Each finger of an air gripper slides 3 mm on balls and carries a jaw. Datum: finger centreline at the level of the ball centres; mm.

- Jaw: section 5 (along travel) x 8, tip 27 ahead, M3 threads 4 and 11 from the tip.
- Balls of 3 run at 4.45 to each side of the thickness, in rows 16 long that roll 1.5 along the finger. A plate 0.61 thick with an M2 screw, head 1.6 high, closes each end.
- Closed, the centreline is 9.95 from the gripper's centre plane, which nothing may cross.
- A lever ball of 3.47 drives the finger at the datum, from behind.
- A keeper pin of 1.5 stands 5.2 outward at mid stroke, its top 1.75 behind the datum.
- A rubber collar 1.2 thick grips the finger 5.3 to 6.5 ahead.
- Load: 75 N at the outer thread. Coolant mist.
- 6,000 a year.

A finger combines a jaw shank, ball races, a socket and a pin slot. At 6,000 a year, metal injection moulding forms all of that, and only races, socket and jaw faces are ground. 420 stainless resists the mist, and the base is hardened for the balls.

The base is 17.8 mm long: 16 for the row, 1.5 for its roll and 0.3 spare. It sits 1.5 mm outward of the shank. Its inner end, with plate and screw head, then stays 0.3 mm short of the centre plane when closed.

The lever's socket is round, 3.5 mm across, and reaches past the ball level, so the push does not tip the finger. The pin slot is 5.3 mm long, which leaves 0.4 mm at each end of the stroke.

A groove 0.5 mm deep holds the collar. It is the weakest section of the shank, 4 x 7 mm: 75 × 17.8 / 18.7 gives about 71 MPa.

The part in CadQuery (millimetres):

```python
"""Finger."""

import math

import cadquery as cq

PITCH = {2: 0.4, 2.5: 0.45, 3: 0.5, 4: 0.7, 5: 0.8}
TAP_DRILL = {2: 1.6, 2.5: 2.05, 3: 2.5, 4: 3.4, 5: 4.2}
EDGE = 0.25  # broken edges
LEAD_IN = 0.3
TRAVEL = 3
FINGER_T, FINGER_W, TIP_Y, TIP_R = 5, 8, 83.5, 0.8
JAW_M, JAW_HOLES = 3, (4, 11)  # from the tip
PIVOT_Y, OUTER_ARM = 45.5, 11
SOCKET_D = 3.5
SOCKET_PAST = 2.2
BALL_Y = PIVOT_Y + OUTER_ARM
FINGER_L = TIP_Y - BALL_Y
BALL_D = 3
BALL_Z = 4.45
RACE_R = 1.6  # gothic arch: two arcs of 0.53 ball diameters, which the ball meets at 45 degrees
ARC_SHIFT = RACE_R - BALL_D / 2  # from a ball's centre to the centre of each arc
RELIEF_W, RELIEF_REACH = 0.8, 1.6  # grinding relief and grease groove in each apex
RACE_MOUTH_D = BALL_D + 2 * LEAD_IN  # a cone leads the balls into each end of a race
BASE_L, BASE_X, BASE_H, ROOT_R = 17.8, 1.5, 5.2, 2  # finger base, longer on the outer side
KEEPER_D = 1.5
KEEPER_X = 5.2
OVERRUN = 0.4
KEEPER_SLOT_L, KEEPER_SLOT_W, KEEPER_SLOT_DEPTH = TRAVEL + KEEPER_D + 2 * OVERRUN, 2, 1.1
STOPPER_T = 0.61
STOPPER_H = 3.8
LEDGE_H, LEDGE_PLAY = 0.4, 0.1  # ledges on the base's ends keep the stoppers from turning into the races
STOPPER_M = 2
STOPPER_DEPTH = 3
COLLAR_Y, COLLAR_L, COLLAR_R = 61.8, 1.2, 1
COLLAR_SINK, COLLAR_PLAY = 0.5, 0.1  # each collar lies in a groove round its finger


def across(y):
    """The plane across the finger at y, facing its tip."""
    return cq.Workplane(cq.Plane(origin=(0, y, 0), xDir=(1, 0, 0), normal=(0, 1, 0)))


def facing(side, x):
    """The plane at x that faces outwards on that side, with its own x along the finger."""
    return cq.Workplane(cq.Plane(origin=(x, 0, 0), xDir=(0, 1, 0), normal=(side, 0, 0)))


def drill_depth(m, depth):
    """Full-size depth of the tap drill under a blind thread."""
    return depth + 2 * PITCH[m]


def race():
    """A ball track along x, of two gothic arches with their reliefs."""
    shift = ARC_SHIFT / math.sqrt(2)
    apex = math.sqrt(RACE_R**2 - shift**2) - shift
    mid = BALL_D / 2 / math.sqrt(2)
    track = (
        cq.Workplane("YZ")
        .moveTo(apex, 0)
        .threePointArc((mid, mid), (0, apex))
        .threePointArc((-mid, mid), (-apex, 0))
        .threePointArc((-mid, -mid), (0, -apex))
        .threePointArc((mid, -mid), (apex, 0))
        .close()
        .extrude(BASE_L, both=True)
    )
    relief = cq.Workplane("YZ").rect(RELIEF_W, 2 * RELIEF_REACH).extrude(BASE_L, both=True)
    return track.union(relief)


def collar_groove():
    """The groove round the finger's shank for its collar."""
    y, length = COLLAR_Y - COLLAR_PLAY - BALL_Y, COLLAR_L + 2 * COLLAR_PLAY
    core = (
        across(y)
        .rect(FINGER_T - 2 * COLLAR_SINK, FINGER_W - 2 * COLLAR_SINK)
        .extrude(length)
        .edges("|Y")
        .fillet(COLLAR_R - COLLAR_SINK)
    )
    return across(y).rect(2 * FINGER_T, 2 * FINGER_W).extrude(length).cut(core)


def finger_cores():
    """The socket for the lever's ball and the slot for the keeper pin."""
    depth = BASE_H / 2 + SOCKET_PAST
    socket = (
        cq.Workplane("XY", origin=(0, -BASE_H / 2, 0))
        .polyline([
            (0, 0),
            (SOCKET_D / 2 + LEAD_IN, 0),
            (SOCKET_D / 2, LEAD_IN),
            (SOCKET_D / 2, depth),
            (0, depth + 0.3 * SOCKET_D),
        ])
        .close()
        .revolve(360, (0, 0), (0, 1))
    )
    slot = (
        across(-BASE_H / 2)
        .center(KEEPER_X, 0)
        .slot2D(KEEPER_SLOT_L, KEEPER_SLOT_W)
        .extrude(KEEPER_SLOT_DEPTH)
    )
    return socket.union(slot)


def finger_form():
    """The finger's outside."""
    base = cq.Workplane("XY").box(BASE_L + 2 * LEDGE_H, BASE_H, FINGER_W).translate((BASE_X, 0, 0))
    shank = cq.Workplane("XY").box(FINGER_T, FINGER_L, FINGER_W, centered=(True, False, True))
    roots = cq.selectors.BoxSelector((-FINGER_T, 0, -FINGER_W), (FINGER_T, FINGER_L / 2, FINGER_W))
    form = (
        base.union(shank)
        .edges("|Z").edges(roots).fillet(ROOT_R)
        .edges("|Z and >Y").fillet(TIP_R)
        .faces("<Z or >Z").edges().chamfer(EDGE)
    )
    stoppers = (
        cq.Workplane("XY")
        .pushPoints([(BASE_X + side * (BASE_L + STOPPER_T) / 2, 0) for side in (1, -1)])
        .box(STOPPER_T, STOPPER_H + LEDGE_PLAY, FINGER_W)
    )
    form = form.cut(stoppers)
    for z in (BALL_Z, -BALL_Z):
        form = form.cut(race().translate((0, 0, z)))
        for end in (1, -1):
            mouth = cq.Solid.makeCone(
                RACE_MOUTH_D / 2, 0, RACE_MOUTH_D / 2,
                cq.Vector(BASE_X + end * BASE_L / 2, 0, z), cq.Vector(-end, 0, 0),
            )
            form = form.cut(cq.Workplane(obj=mouth))
    return form.cut(collar_groove())


finger = finger_form().cut(finger_cores())
for side in (1, -1):
    finger = (
        finger.copyWorkplane(facing(side, side * FINGER_T / 2))
        .pushPoints([(FINGER_L - back, 0) for back in JAW_HOLES])
        .cskHole(JAW_M, JAW_M + 2 * EDGE, 90, depth=FINGER_T / 2)
    )
    # a blind thread over its tap drill
    finger = (
        finger.copyWorkplane(facing(side, BASE_X + side * BASE_L / 2))
        .pushPoints([(0, 0)])
        .cskHole(STOPPER_M, STOPPER_M + 2 * EDGE, 90, depth=STOPPER_DEPTH)
        .pushPoints([(0, 0)])
        .hole(TAP_DRILL[STOPPER_M], drill_depth(STOPPER_M, STOPPER_DEPTH))
    )

result = finger
```
